This rivet fastens a plastic end cap to the end of a window stay's steel rail. Take the rail's back as the datum; it lies flat on the window frame, so nothing may project there. The rail is 1 mm thick and the cap's floor reaches from 1 to 3 mm. Both have a 4.1 mm hole, countersunk to 6 mm at 120 degrees in the rail's back. Above the floor the cap has a round recess 8 mm wide, and a moving link passes 7.3 mm above the datum.

A frame screw near by is meant to take the wind's pull on the cap. Should that screw's clearance leave it to the rivet, the pull is 510 N along the rail. The stay lives outdoors, and we make 200,000 a year.

The joint has to end flush at the back, so the head goes in the cap's recess and the tail is spun into the rail's countersink. Stainless 304 wire suits the wet and is cold headed.

The shank is 4 mm, which fits the holes with 0.1 mm of play. Even the whole 510 N shears it with only 510 / 12.6 = 41 MPa. The grip is 3 mm, through cap floor and rail. The head is 6 mm wide and 1 mm high: it leaves 1 mm all round in the recess for the tool and stays 3.3 mm under the moving link. Its face has a shallow hollow, 2.5 mm wide.

The part in CadQuery (millimetres):

```python
"""Cap rivet as set, with its tail already spun. z = 0 is under the head, on the cap's floor; z runs down to the rail's back at z = 3."""

from math import radians, tan
import cadquery as cq

HEAD_H = 1
EDGE_R = 0.3
TAIL_D = 4
SINK_ANGLE = 120
HOLLOW_DEPTH = 0.3
CAP_RIVET_HEAD = 6
CAP_HOLLOW_D = 2.5
CAP_FLOOR = 3


def flush_tail(z, sink_d):
    return [(TAIL_D / 2, z - (sink_d - TAIL_D) / 2 / tan(radians(SINK_ANGLE / 2))), (sink_d / 2, z), (0, z)]


def hollow_face(d):
    return [(0, HOLLOW_DEPTH * d - HEAD_H), (d / 3, HOLLOW_DEPTH * d * 2 / 3 - HEAD_H), (d / 2, -HEAD_H)]


shank = [(TAIL_D / 2, 0)] + flush_tail(CAP_FLOOR, CAP_RIVET_HEAD)
head_d = CAP_RIVET_HEAD
face = hollow_face(CAP_HOLLOW_D)

body = (
    cq.Workplane("XZ")
    .polyline([*face, (head_d / 2, -HEAD_H), (head_d / 2, 0), *shank])
    .close()
    .revolve(360, (0, 0, 0), (0, 1, 0))
    .faces("<Z")
    .edges(cq.selectors.RadiusNthSelector(-1))
    .fillet(EDGE_R)
)

result = body
```
